Three identical pieces hold a 7-inch display in a tablet's front shell. Two of them also carry the main circuit board. That makes 90,000 a year.

Datum: the middle between the piece's two mounting bosses, Y along it, Z forward, with Z 0 at the bosses' ends; mm.
- Bosses are 4.6 across, at Y ±53.3, for 2.2 screws driven from behind.
- The display's back lies at Z 2, its edges at Y ±50. Its front rests on a foam gasket, 1 thick and pressed to 0.7. Only the outer 2.5 of its back may be touched; the rest is thin steel over the backlight.
- The board's front face lies at Z −10.5 and it is 1.2 thick. It has screw holes at Y ±33 for 2.2 screws and locating holes, 2.3 across, at Y ±27.5.

Fitters push plugs onto the board with up to 40 N over one screw hole. The display must not feel it.

The display may be touched only at its rim, so the piece is a bridge from boss to boss. At each end a 2 mm high collar fits round the boss, with 0.15 mm of room on three sides. Its inner wall presses on the display's edge, and the middle stays 2 mm clear.

It is injection-moulded ABS. A flat bar stiff enough would be thick and would sink, so I use a channel: a plate 11 mm wide and 2 mm thick with two 6 mm ribs behind, about 210 mm⁴. With 40 N at Y 33 on the 107 mm span, it bends about 1.2 mm, and its middle does not reach the display. The collar next to the load tips less than 0.3 mm further onto the display's edge, and the foam in front gives way by as much. So the edge does feel a little of the push, if only where it may be touched, and the piece as drawn misses that need. A jig must take the push instead: a steel fork, held from outside the display, that bears the board from in front on both sides of the strap while the plugs go on. Between board and display it has 12.5 mm of room. The ribs' inner roots have 1 mm radii.

Two posts, 8.5 mm high and tied to the ribs, take the board's screws. Beside them pointed pins locate the board before the screws go in. The strap without a board has the same posts, which costs a little plastic and saves a mould.

The part in CadQuery (millimetres):

```python
"""Display strap. A channel that bridges the display from boss to boss, and touches only its rim, with the collars. Its posts carry the main board."""

import math
import cadquery as cq

DRAFT = 0.6
FIT = 0.1
LEAD_IN = 0.4
FACE_Z = 7
SMALL_PILOT, SMALL_BOSS, SMALL_HOLE = 1.75, 4.6, 2.5
PIN_D = 2
PIN_PROUD = 1.2
COLLAR_GAP, COLLAR_T = 0.15, 1.2  # the collars' room round the bosses, and their wall
GLASS_T = 1
LEDGE_T = 1.6
TAPE_T = 0.5
BED_Z = FACE_Z - GLASS_T - TAPE_T
LEDGE_Z = BED_Z - LEDGE_T
DISPLAY_H = 100
DISPLAY_T = 3.5
GASKET_T = 1
RIB_T = 1.2
FOAM_LEFT = 0.7  # the share of its thickness that foam keeps when it is fitted
DISPLAY_Z = LEDGE_Z - GASKET_T * FOAM_LEFT - DISPLAY_T
STRAP_Y = 53.3
STRAP_W = 11
STRAP_T = 2
STRAP_GAP = 2
STRAP_Z = DISPLAY_Z - STRAP_GAP
STRAP_RIB_H, STRAP_RIB_T, STRAP_ROOT_R, STRAP_RAMP, STRAP_LAP = 6, 1.5, 1, 8, 2.5  # 40 N on a post bends a strap by about 1.2 mm, of its 2 mm gap to the display
POST_Y, POST_H, POST_PIN_Y = 33, 8.5, 27.5
MAIN_BOARD = (90, 80, 1.2)
MAIN_Z = STRAP_Z - STRAP_T - POST_H


def cone(x, y, z, r1, r2, height, way):
    """A cone that starts at z with radius r1 and runs up or down, as way is positive or negative."""
    return cq.Workplane(obj=cq.Solid.makeCone(r1, r2, height, cq.Vector(x, y, z), cq.Vector(0, 0, way)))


def post(x, y, d, tip, root):
    """A drafted round boss or pin, d across at its tip."""
    grow = abs(root - tip) * math.tan(math.radians(DRAFT))
    return cone(x, y, tip, d / 2, d / 2 + grow, abs(root - tip), root - tip)


def pilot(x, y, d, start, end):
    """The cored hole for a tapping screw, d across at half its depth, with its lead-in."""
    depth, way = abs(end - start), end - start
    grow = depth / 2 * math.tan(math.radians(DRAFT))
    return cone(x, y, start, d / 2 + grow, d / 2 - grow, depth, way).union(cone(x, y, start, d / 2 + 0.4, d / 2, 0.5, way))


def pin(x, y, face, root):
    """A locating pin that rises from root through a part whose far side is at face, with a pointed tip."""
    way = math.copysign(1, face - root)
    shoulder = face + way * (PIN_PROUD - 2 * LEAD_IN)
    return post(x, y, PIN_D, shoulder, root).union(cone(x, y, shoulder, PIN_D / 2, PIN_D / 2 - LEAD_IN, 2 * LEAD_IN, way))


MAIN_TOP = MAIN_Z - MAIN_BOARD[2]

wide, inner = SMALL_BOSS + 2 * COLLAR_GAP, DISPLAY_H / 2 - STRAP_LAP + COLLAR_T
long, top = STRAP_Y + wide / 2 - inner, -STRAP_T - STRAP_RIB_H
root, lean = STRAP_W / 2 - STRAP_RIB_T, STRAP_RIB_H * math.tan(math.radians(DRAFT))

# the channel, with its two cross ribs and its ramped ends
half = [(root, -STRAP_T), (root + lean, top), (STRAP_W / 2 - lean, top), (STRAP_W / 2, -STRAP_T), (STRAP_W / 2, 0)]
ribs = (
    cq.Workplane("XZ")
    .polyline(half + [(-x, z) for x, z in half[::-1]])
    .close()
    .extrude(STRAP_Y, both=True)
    .edges(cq.selectors.BoxSelector((-root - 0.1, -1, -STRAP_T - 0.1), (root + 0.1, 1, -STRAP_T + 0.1)))
    .fillet(STRAP_ROOT_R)
)
cross_ribs = (
    cq.Workplane("XY", origin=(0, 0, top))
    .pushPoints([(0, -POST_Y), (0, POST_Y)])
    .rect(STRAP_W - STRAP_RIB_T, RIB_T)
    .extrude(STRAP_RIB_H + STRAP_T / 2, taper=-DRAFT)  # runs on into the strap
)
side_view = [(STRAP_Y - STRAP_RAMP, top), (STRAP_Y - FIT, -STRAP_T - 1), (STRAP_Y - FIT, 0)]
envelope = (
    cq.Workplane("YZ")
    .polyline(side_view + [(-y, z) for y, z in side_view[::-1]])
    .close()
    .extrude(STRAP_W, both=True)
)
ribs = ribs.union(cross_ribs).intersect(envelope)

# the collars
collar_y = inner + long / 2
collar_places = [(0, -collar_y), (0, collar_y)]
rooms = (
    cq.Workplane("XY")
    .pushPoints(collar_places)
    .rect(wide, long)
    .extrude(STRAP_GAP)
    .edges("|Z")
    .fillet(1)
)
collars = (
    cq.Workplane("XY")
    .pushPoints(collar_places)
    .rect(wide + 2 * COLLAR_T, long + 2 * COLLAR_T)
    .extrude(STRAP_GAP)
    .edges("|Z")
    .fillet(1 + COLLAR_T)
    .cut(rooms)
)

strap = cq.Workplane("XY").slot2D(2 * STRAP_Y + STRAP_W, STRAP_W, 90).extrude(-STRAP_T).union(collars)
mouths = [edge for face in strap.faces(">Z").vals() for edge in face.innerWires()[0].Edges()]
strap = strap.newObject(mouths).chamfer(LEAD_IN).union(ribs)

for side in (1, -1):
    strap = (
        strap.union(post(0, side * POST_Y, SMALL_BOSS, -STRAP_T - POST_H, -STRAP_T))
        .union(pin(0, side * POST_PIN_Y, MAIN_TOP - STRAP_Z, -STRAP_T))
        .cut(pilot(0, side * POST_Y, SMALL_PILOT, -STRAP_T - POST_H, -STRAP_T + 0.4))
    )

holes = (
    cq.Workplane("XY")
    .pushPoints([(0, -STRAP_Y), (0, STRAP_Y)])
    .circle(SMALL_HOLE / 2)
    .extrude(STRAP_T, both=True)
)
result = strap.cut(holes)
```
